Four upright steel tubes carry the upper body of a patrol robot. This piece closes the top of one tube and gives the body's base plate something to screw into.

- Below: a mild-steel tube, 40 x 15 mm outside, 2 mm wall, outer corners R3. A welded plate closes its foot.
- Above: a 6 mm aluminium plate lying flat on the piece, with two countersunk M6 x 16 screws 18 mm apart. They are centred on the tube, along its long side.
- A slim cover is lowered over the tube afterwards, so nothing may stand more than 2 mm outside the tube's outline.
- When somebody leans on the robot, the joint sees 200 N of pull and 10 N m of bending along the tube's long side.
- Damp outdoor air. 400 pieces a year.

The piece has to join a steel tube and hold two M6 threads, so it is mild steel, laser-cut and welded on. Its outline repeats the tube's, 40 x 15 mm with R3 corners, and the cover slides past.

The thickness comes from the screws: 16 mm less the 6 mm plate leaves 10 mm, and a 10 mm cap uses all of it. A 2 mm tube wall could hold no such thread.

The bending puts 10,000 / 18 = 556 N on one screw, and half the pull adds 100 N. Over an M6's 20 mm² that is 33 MPa.

The threads are drilled and tapped after welding, so heat can't pull them out of place. But the tube's foot is closed, and hot air trapped under a solid cap would blow through the last of the weld. So a 3 mm hole is drilled before welding where one thread will come: it vents the tube, and the 5 mm tap drill removes it afterwards.

Bare mild steel would rust in the damp air, so tube and cap are painted black after tapping, with the threads plugged.

CAD program (build123d, mm):

```python
"""Core cap."""

import math
from build123d import *

CORE_W = 40
CORE_T = 15
PLATE_T = 6
TUBE_R = 3
CORE_CAP_T = 10
CORE_SCREW_PITCH = 18


def sin(degrees):
    return math.sin(math.radians(degrees))


def tan(degrees):
    return math.tan(math.radians(degrees))


UNDER = (Align.CENTER, Align.CENTER, Align.MAX)
BOTH = (1, -1)


def path(corners, closed=False):
    """Straights and arcs through corners (x, y) or (x, y, radius)."""
    points, runs = [Vector(c[0], c[1]) for c in corners], []
    for k, (corner, point) in enumerate(zip(corners, points)):
        if len(corner) < 3 or not corner[2]:
            runs.append((point,))
            continue
        back, on = (points[k - 1] - point).normalized(), (points[(k + 1) % len(points)] - point).normalized()
        half = back.get_angle(on) / 2
        leg = corner[2] / tan(half)
        runs.append((point + back * leg, point + (back + on).normalized() * (corner[2] / sin(half) - corner[2]), point + on * leg))
    edges = []
    for k, run in enumerate(runs):
        if len(run) == 3:
            edges.append(Edge.make_three_point_arc(*run))
        following = runs[(k + 1) % len(runs)][0]
        if (closed or k + 1 < len(runs)) and (following - run[-1]).length > 1e-4:
            edges.append(Edge.make_line(run[-1], following))
    return Wire(edges)


def outline(corners):
    """The face within corners, looking along +z."""
    area = sum(a[0] * b[1] - a[1] * b[0] for a, b in zip(corners, [*corners[1:], corners[0]]))
    return Face(path(list(corners) if area > 0 else list(corners)[::-1], closed=True))


def oblong(width, length, radius):
    return outline([(i * width / 2, j * length / 2, radius) for i, j in ((1, -1), (1, 1), (-1, 1), (-1, -1))])


def holes(places, diameter, depth, above=0):
    """In the piece being built: a hole down from each place."""
    with Locations(*(place * Pos(0, 0, above) for place in places)):
        Cylinder(diameter / 2, depth + above, align=UNDER, mode=Mode.SUBTRACT)


def on_top(places, z=PLATE_T):
    """The same places in plan, on the face of a plate."""
    return [Pos(p.position.X, p.position.Y, z) for p in places]


CORE_CAP_THREADS = [([Pos(k * CORE_SCREW_PITCH / 2, 0) for k in BOTH], 6)]
face = oblong(CORE_W, CORE_T, TUBE_R)
threads = CORE_CAP_THREADS
clear = ()
thickness = CORE_CAP_T

with BuildPart() as part:
    extrude(face, thickness)
    for places, diameter in (*threads, *clear):
        holes(on_top(places, thickness), diameter, thickness)

result = part.part
```
